Job: the fixed pivot on which a robot's head turns. The servo rides in the moving neck housing and pushes against this part. Heights run along the turn axis, zero at the housing's underside.

Below, the part stands in a square socket of 24.3 mm, 10.4 mm deep, whose rim is at -11. Two 2.9 x 13 tapping screws enter at -16 through 4 mm of socket wall, at right angles to each other.

Above, it carries a 30 x 42 x 7 mm bearing from 2.5 to 9.5, kept by a 1.5 mm snap ring for a 30 mm shaft. The servo's horn comes down to a face at 11. It is 20 mm across, with four M3 threads on a 14 mm circle for M3 x 6 screws driven from below.

Torque is 1.6 N m continuous and 4.9 N m at stall, and the head tilts the bearing with about 0.7 N m. We build 20 a year.

Stall torque puts 4.9 / 0.007 / 4 = 175 N on each horn screw, then passes into the socket through a square spigot of 24 mm, 10 mm long. PETG printed at 50 % infill suits that load at 20 a year. It is printed on the spigot with the journal upright, so the journal comes out round. The 35 mm disc then juts out up to 5.5 mm beyond the spigot, so its underside needs support, cleaned off flat before it goes on the socket's rim.

A 35 mm disc rests on the socket's rim and stops 1 mm short of the housing. Above it a 32.6 mm shoulder meets only the bearing's inner ring. The journal is 30.08 mm, a light press, and a groove for the snap ring keeps the bearing down when the head tilts it. The horn sits in a 20.2 mm recess in the top.

Four 6.6 mm wells run up through the spigot for the driver, leaving 3 mm under the screw heads. The pilot holes for the side screws pass between these wells with only 0.5 mm of plastic each side. That is the weak spot of the part.

The part in FreeCAD (millimetres):

```python
"""Neck hub."""

import math
import FreeCAD as App
import Part
from FreeCAD import Vector

X, Y, Z = Vector(1, 0, 0), Vector(0, 1, 0), Vector(0, 0, 1)


def polar(radius, angle):
    return radius * math.cos(math.radians(angle)), radius * math.sin(math.radians(angle))


WALL = 2.5
PUSH = 0.1  # a side, round servos and spigots
PRESS = 0.08  # on the diameter of journals; shoulders and snap rings, not this, keep the bearings in place
LEAD_IN = 0.6
SHELL_SCREW_LENGTH, SHELL_SCREW_PILOT = 13, 2.3  # TAPPING 2.9x13
HORN_SCREW_HEAD_D, HORN_SCREW_CLEAR = 5.7, 3.4  # ISO7380 M3x6
SHELL_GRIP = 4
HORN_GRIP = 3
BEARING_BORE, BEARING_WIDTH = 30, 7  # 6806
SNAP_T = 1.5
SNAP_DEPTH = 0.5
SNAP_COLLAR = 0.1
HORN_D, HORN_FACE, HORN_PCD = 20, 20, 14  # 50 kg cm, STS3250 size
NECK_SEAT, NECK_SPIGOT, NECK_SPIGOT_L = -11, 24, 10  # square spigot of the neck hub
SERVO_Z = WALL + BEARING_WIDTH + SNAP_T + HORN_FACE  # the servo hangs from here, horn down


def turned(profile):
    """A profile of (diameter, z), revolved about the z axis."""
    points = [(0, profile[0][1]), *profile, (0, profile[-1][1])]
    points = [Vector(d / 2, 0, z) for d, z in points]
    face = Part.Face(Part.makePolygon(points + points[:1]))
    return face.revolve(Vector(0, 0, 0), Z, 360)


def journal(bore, width, behind):
    """A shoulder for the inner ring, the journal that it is pressed on and a groove for a snap ring."""
    d = bore + PRESS
    groove, flank = bore - 2 * SNAP_DEPTH, width + SNAP_T + PUSH
    collar, top = bore - PUSH, flank + SNAP_COLLAR * bore
    return turned([
        (bore + 2.6, -behind), (bore + 2.6, 0), (d, 0),
        (d, width), (groove, width), (groove, flank), (groove + 0.6, flank), (collar, flank + 0.5),
        (collar, top - LEAD_IN), (collar - 2 * LEAD_IN, top),
    ])


bottom = NECK_SEAT - NECK_SPIGOT_L
spigot = Part.makeBox(NECK_SPIGOT, NECK_SPIGOT, NECK_SPIGOT_L, Vector(-NECK_SPIGOT / 2, -NECK_SPIGOT / 2, bottom))
spigot = spigot.makeFillet(2, [e for e in spigot.Edges if e.BoundBox.ZLength > NECK_SPIGOT_L / 2])
spigot = spigot.makeChamfer(LEAD_IN, [e for e in spigot.Edges if abs(e.CenterOfMass.z - bottom) < 0.001])

flange = Part.makeCylinder(35 / 2, -1 - NECK_SEAT, Vector(0, 0, NECK_SEAT))
bearing_seat = journal(BEARING_BORE, BEARING_WIDTH, WALL + 1).translated(Vector(0, 0, WALL))
hub = spigot.fuse(flange).fuse(bearing_seat).removeSplitter()

# Pocket for the servo's horn
horn_z = SERVO_Z - HORN_FACE
hub = hub.cut(Part.makeCylinder(HORN_D / 2 + PUSH, HORN_FACE, Vector(0, 0, horn_z)))

# The four screws on the horn, with their heads towards the spigot
head_z = horn_z - HORN_GRIP
for k in range(4):
    x, y = polar(HORN_PCD / 2, 45 + 90 * k)
    counterbore = Part.makeCylinder((HORN_SCREW_HEAD_D + 0.9) / 2, head_z - bottom + 1, Vector(x, y, bottom - 1))
    clearance = Part.makeCylinder(HORN_SCREW_CLEAR / 2, HORN_GRIP + 2, Vector(x, y, head_z - 1))
    hub = hub.cut(counterbore).cut(clearance)

# Pilot holes of the shell screws, in two sides of the spigot
for way in (X, Y):
    seat = way * (NECK_SPIGOT / 2 + SHELL_GRIP) + Z * (NECK_SEAT - NECK_SPIGOT_L / 2)
    hub = hub.cut(Part.makeCylinder(SHELL_SCREW_PILOT / 2, SHELL_SCREW_LENGTH + 0.8, seat, way * -1))

result = hub.removeSplitter()
Part.show(result)
```
